A kiosk's head, with cameras that must keep their aim, stands on the thin steel roof of its torso. This part joins the two. Datum: the roof's top, middle of the neck; y to the rear.

1. The roof holds M5 nuts at x, y = ±55, 0 and 0, ±41. The head's floor has holes to match, and the screws come down from inside the head.
2. Two 4 mm spring pins at ±58, 36 go through roof, neck and head.
3. About a dozen leads pass at -22, 10 through grommets 37 mm across. These stand 3 mm up from the roof and 2 mm down from the head's floor, and the leads need some room to shift between them.
4. Worst load: a 75 N level push to the rear at the top of the head, 203 mm above the roof.
5. Keep weight low, as it sits high up on a kiosk that can tip.
6. 600 a year.

Both neighbours are thin sheet, so the joint needs a broad, stiff block between them. I cut it from 15 mm 6061-T6 plate, 140 x 100 mm. It weighs about 0.32 kg; the same block in steel would put 0.6 kg more up high.

The push makes 75 x 0.203 = 15 N m. Across the 82 mm between front and rear screws that is about 190 N, easy for M5. A 92 x 66 mm window takes the leads and leaves a frame 24 mm wide at the sides and 17 front and rear, enough metal round each 5.5 mm screw hole. With 15 mm of height, 10 mm remain between the grommets.

The outline is laser cut. Screw and pin holes are drilled in one jig, because the pins, 116 mm apart, set the cameras' aim.

The part in build123d (millimetres):

```python
"""Neck."""

from build123d import *

CLEAR = {2: 2.4, 3: 3.4, 4: 4.5, 5: 5.5, 6: 6.6, 8: 9}  # clearance holes, by screw


def pair(u, v):
    """Two spots, left and right."""
    return [(-u, v), (u, v)]


NECK, NECK_R, NECK_ROOM = (140, 100, 15), 5, (92, 66)
NECK_BOLTS = [*pair(55, 0), (0, -41), (0, 41)]  # M5 screws, driven from above, inside the head
NECK_DOWELS = pair(58, 36)
NECK_DOWEL_D = 4


def holes(plane, spots, d, reach=4):
    """Round holes through the wall that lies at the plane."""
    with BuildSketch(plane) as sketch:
        with Locations(*spots):
            Circle(d / 2)
    extrude(sketch.sketch, reach, both=True, mode=Mode.SUBTRACT)


def windows(plane, spots, width, height, radius=2, reach=4):
    """Windows with round corners through the wall that lies at the plane."""
    with BuildSketch(plane) as sketch:
        with Locations(*spots):
            RectangleRounded(width, height, radius)
    extrude(sketch.sketch, reach, both=True, mode=Mode.SUBTRACT)


def panel(width, height, t, radius=2, centre=(0, 0)):
    """A flat blank with round corners, lying on z = 0."""
    with BuildSketch() as sketch:
        with Locations(centre):
            RectangleRounded(width, height, radius)
    extrude(sketch.sketch, t)


with BuildPart() as neck:
    panel(*NECK, NECK_R)
    windows(Plane.XY, [(0, 0)], *NECK_ROOM, 10, NECK[2])
    holes(Plane.XY, NECK_BOLTS, CLEAR[5], NECK[2])
    holes(Plane.XY, NECK_DOWELS, NECK_DOWEL_D, NECK[2])

result = neck.part
```
